Please design the roof and pillars of a toy air taxi's cabin. Datum: floor at the toy's centre, x across, y to the nose, z up, mm. It stands on a deck at z 42, 1.5 thick, 101 wide, from y −72 to 73.5. Slots 3.1 × 7.6 are centred on (±32.4, −53.1) and (±42.9, 27.5); their long sides run along y, but the rear pair is turned 34°, tail ends inward. Teeth later fill their inner part and leave 1.8. A tub 62 × 92, centred on y 5, rises to z 44. A figure 40 tall sitting and 30 wide must pass in from either side. A clear windscreen fills the front. Its outside meets the deck at (±42, 39) and (0, 70.7) and is flat on top at z 102.2; its rear edge runs from y 31 at the deck to y 29.4 at the top. Nothing may stand above z 120. A child leans on the roof with 150 N. Squeezing must not free it. Yearly need: 30,000.

Roof, pillars and back wall are one PP injection moulding with a 1.5 mm skin, open below so that the core also fills the doorways.

- **Lean on the roof:** the roof's underside is at z 102.5, only 0.3 mm above the windscreen, which then helps to carry. A hoop rib runs up both pillars and under the roof, behind the windscreen's edge.
- **Doorways:** each is about 67 mm long at the deck and 39 mm at its head, z 93. That leaves about 48 mm above the tub for the 40 mm figure. Corners have a 15 mm radius, and the edges are rounded inside and out for small hands.
- **Windscreen:** the pillars lap its rear edge, and a visor runs forward over it between two hollow rails, which peak at z 110.
- **Hold-down:** four hooks, 1.5 mm thick, catch 1.2 mm under the deck. The teeth behind them leave too little room to let go.

The model, in CadQuery:

```python
"""Cabin frame."""

import math
import cadquery as cq

LENGTH = 260
HEIGHT = 110
WALL = 1.5
DRAFT, ROOT_R = 1, 0.4
RIB_DRAFT = 0.5
GAP = 0.3  # between mouldings that nest in each other
DECK = 42
CABIN_FOOT = [(0, -68), (15, -66.5), (29, -59), (39, -42), (43.5, -15), (44.5, 10), (44, 32), (41.5, 54), (33, 67.5), (19, 72), (0, 72.5)]
CABIN_TOP = [(0, -14), (6, -13.5), (12, -12), (17, -7), (20, 2), (21, 12), (20.5, 22), (19, 31), (15, 38), (8, 41), (0, 41.5)]
CABIN_FLANK = [(0, 0), (0.2, 0.025), (0.43, 0.11), (0.66, 0.26), (0.86, 0.48), (0.965, 0.73), (1, 1)]
ROOF, BROW = 104, 100.5
PILLAR_EDGE = 33.5
EDGE_LEAN = 3
EDGE_R = 0.6
DOOR_FOOT, DOOR_HEAD, DOOR_TOP, DOOR_R = (-43, 22.5), (-19, 20), 93, 15
DOOR_X, DOOR_SPLAY = 33, 30  # the doorways are cut square to the dome at their heads
HOOP_Y, HOOP_THICK, HOOP_FOOT, HOOP_HEAD, HOOP_TOP, HOOP_R = 26.5, 1, 36, 27, 97.5, 22  # a rib up both pillars and under the roof
LUG_X, LUG_WIDTH, LUG_TIP, LUG_R, BROW_TIP = 16, 10.5, 63, 2, 59
RAIL_TAIL, RAIL_APEX, RAIL_R = -16, 23, 115
FRAME_HOOKS = [(33, -53.5), (44, 27.5)]
HOOK_WIDTH, HOOK_PROUD, HOOK_BARB, HOOK_NOSE = 7, 0.2, 1.3, 4
HOOK_CATCH = WALL + GAP
GATE_LAND = (8, 2)  # width and height, on the frame's tail


def tan(degrees):
    return math.tan(math.radians(degrees))


def whole(half):
    """A half outline and its mirror image, as one loop of points."""
    return [cq.Vector(x, y, 0) for x, y in half + [(-x, y) for x, y in half[-2:0:-1]]]


def loop(points, like):
    """A closed spline through the points, paced like another loop so that lofts don't twist."""
    knots = [0.0]
    for a, b in zip(like, like[1:] + like[:1]):
        knots.append(knots[-1] + (b - a).Length)
    start = (points[1] - points[-1]) * (0.5 / knots[1])
    return cq.Edge.makeSpline(points + points[:1], tangents=[start, start], parameters=knots, scale=False)


def headings(points):
    """The direction of a loop at each of its points."""
    return [((b - p).normalized() + (p - a).normalized()).normalized() for a, p, b in zip(points[-1:] + points, points, points[1:] + points[:1])]


def bowl(flat, z_flat, rim, z_rim, flank, inset):
    """A smooth solid from a flat outline to a rim; inset moves its skin inward, square to itself."""
    flat, rim, way = whole(flat), whole(rim), math.copysign(1, z_rim - z_flat)
    rows = [[a + (b - a) * out + cq.Vector(0, 0, z_flat + (z_rim - z_flat) * up) for a, b in zip(flat, rim)] for out, up in flank]
    levels = [[p + cq.Vector(0, 0, way * inset) for p in rows[0]]]
    for before, row, after in zip(rows, rows[1:], rows[2:] + [None]):
        climbs = [(p - before[k]).normalized() + ((after[k] - p).normalized() if after else cq.Vector(0, 0, 0)) for k, p in enumerate(row)]
        moved = [p + climb.cross(along).normalized() * (way * inset) for p, climb, along in zip(row, climbs, headings(row))]
        z = sum(p.z for p in moved) / len(moved) if after else z_rim
        levels.append([p + climb * ((z - p.z) / climb.z) for p, climb in zip(moved, climbs)])
    return cq.Solid.makeLoft([cq.Wire.assembleEdges([loop(level, rim)]) for level in levels])


def mirrored(side):
    """One side of a section, and its mirror image."""
    return side + [(-y, z) for y, z in side[::-1]]


def cabin(inset):
    return cq.Workplane(obj=bowl(CABIN_TOP, ROOF, CABIN_FOOT, DECK, CABIN_FLANK, inset))


def hook_places(points, inset):
    """The places on the foot of the cabin's wall that are nearest to these points, on both sides, with x pointing outward."""
    foot = cabin(inset).faces("<Z").edges().val()
    length = foot.Length()
    places = []
    for x, y in points:
        for side in (1, -1):
            target = cq.Vector(side * x, y, DECK)
            # Start from the nearest of some samples, then slide along the tangent
            at = min((i / 200 for i in range(200)), key=lambda t: (foot.positionAt(t) - target).Length)
            for _ in range(12):
                at += (target - foot.positionAt(at)).dot(foot.tangentAt(at)) / length
            out = foot.tangentAt(at).cross(cq.Vector(0, 0, 1))
            places.append(cq.Location(cq.Plane(foot.positionAt(at), out if out.x * side > 0 else out * -1, cq.Vector(0, 0, 1))))
    return places


def hook():
    """A leg that passes through the deck and catches under it."""
    face, back, tip = HOOK_PROUD, HOOK_PROUD - WALL, -HOOK_CATCH - HOOK_NOSE
    return (
        cq.Workplane("XZ", origin=(0, HOOK_WIDTH / 2, 0))
        .polyline([(back, 0), (back + 0.05, tip + 2), (back + 0.6, tip), (face - 0.1, tip), (face + HOOK_BARB, -HOOK_CATCH - 0.8), (face + HOOK_BARB, -HOOK_CATCH), (face, -HOOK_CATCH), (face, 0), (back + 0.4, 4)])
        .close()
        .extrude(HOOK_WIDTH)
    )


def across(points, reach=60):
    """A prism across the cabin through (y, z) points."""
    return cq.Workplane("YZ", origin=(-reach, 0, 0)).polyline(points).close().extrude(2 * reach)


def doorways():
    """Both doorways; each rises outward, so that its edge is square to the dome."""
    sill = DECK - 30
    feet = [(foot + (foot - head) * (DECK - sill) / (DOOR_TOP - DECK), sill) for foot, head in zip(DOOR_FOOT, DOOR_HEAD)]
    corners = feet + [(DOOR_HEAD[1], DOOR_TOP), (DOOR_HEAD[0], DOOR_TOP)]
    door = cq.Face.makeFromWires(cq.Wire.makePolygon([cq.Vector(DOOR_X, y, z) for y, z in corners], close=True))
    door = door.fillet2D(DOOR_R, [v for v in door.Vertices() if v.Z > DECK])
    reach = cq.Vector(1, 0, tan(DOOR_SPLAY)).normalized() * DOOR_X
    side = cq.Solid.extrudeLinear(door, reach).fuse(cq.Solid.extrudeLinear(door, reach * -1)).clean()
    return cq.Workplane(obj=side).union(cq.Workplane(obj=side.mirror("YZ")))


def screen_opening(top, front=90):
    """The windscreen's opening up to a height; its edge leans a little, and is square to the dome all the way."""
    lean = (top - DECK) * tan(EDGE_LEAN)
    return across([(PILLAR_EDGE, DECK), (front, DECK), (front - lean, top), (PILLAR_EDGE + lean, top)])


def hoop():
    """A rib that stiffens both pillars and ties them under the roof."""
    foot = HOOP_THICK / 2
    head = foot + (HEIGHT - DECK) * tan(RIB_DRAFT)
    section = mirrored([(HOOP_FOOT, DECK), (HOOP_HEAD, HOOP_TOP)])
    opening = cq.Sketch().polygon(section + section[:1]).vertices(">Y").fillet(HOOP_R).reset()
    rib = across(mirrored([(foot, DECK), (head, HEIGHT)])).cut(
        cq.Workplane("XZ", origin=(0, 2 * HOOP_THICK, 0)).placeSketch(opening).extrude(4 * HOOP_THICK)
    )
    edges = [edge for edge in rib.edges().vals() if edge.Length() > 3 * HOOP_THICK and DECK + 1 < edge.Center().z < ROOF and abs(edge.Center().x) < HOOP_FOOT]
    return rib.newObject(edges).fillet(ROOT_R).translate((0, HOOP_Y, 0))


def rails(inset):
    """The two humps along the roof, which end in the lugs; with an inset, their hollows."""
    tail, tip = (RAIL_TAIL + 6, BROW_TIP - 0.5) if inset else (RAIL_TAIL, LUG_TIP)
    outline = cq.Sketch().rect(LUG_WIDTH - 2 * inset, tip - tail).vertices().fillet(LUG_R).reset()
    rail = (
        cq.Workplane("XY", origin=(0, (tail + tip) / 2, BROW))
        .placeSketch(outline)
        .extrude(HEIGHT - BROW + 1, taper=3 * DRAFT)
        .intersect(
            cq.Workplane("YZ", origin=(-LUG_WIDTH, RAIL_APEX, HEIGHT - RAIL_R))
            .circle(RAIL_R - inset)
            .extrude(2 * LUG_WIDTH)
        )
        .faces(">Z")
        .edges()
        .fillet(1.6 - inset / 2)
    )
    return rail.translate((-LUG_X, 0, 0)).union(rail.translate((LUG_X, 0, 0)))


room = cabin(WALL).union(rails(WALL)).cut(hoop())

# Between the rails the roof runs on as a visor over the windscreen
opening = (
    screen_opening(HEIGHT)
    .cut(cq.Workplane("XY", origin=(0, 0, BROW)).box(2 * LUG_X, LENGTH, HEIGHT, centered=(True, True, False)))
    .cut(rails(0))
)
visor = cq.Workplane("XY", origin=(0, BROW_TIP - 10, BROW)).rect(2 * LUG_X, 20).extrude(WALL, taper=10)
land = (
    cq.Workplane("XY", origin=(0, CABIN_FOOT[0][1] - HOOK_PROUD + WALL / 2, DECK))
    .rect(GATE_LAND[0], WALL)
    .extrude(GATE_LAND[1], taper=DRAFT)
)
frame = cabin(0).union(visor).union(rails(0)).union(land).cut(room).cut(opening).cut(doorways())

# The doorways' edges are rounded inside and out, and so is the outer edge that laps the windscreen
doors = [
    edge
    for edge in frame.edges().vals()
    if edge.Length() > 3 * WALL
    and edge.Center().z > DECK + 1
    and edge.Center().y < DOOR_FOOT[1]
    and abs(edge.Center().x) > LUG_X + LUG_WIDTH / 2
]
laps = sorted(
    (edge for edge in frame.edges().vals() if edge.Length() > ROOF - DECK and edge.Center().y > PILLAR_EDGE and edge.Center().z < BROW),
    key=lambda edge: edge.Center().x,
)
frame = frame.newObject(doors + [laps[0], laps[-1]]).fillet(EDGE_R)
for place in hook_places(FRAME_HOOKS, 0):
    frame = frame.union(cq.Workplane(obj=hook().val().moved(place)))

result = frame
```
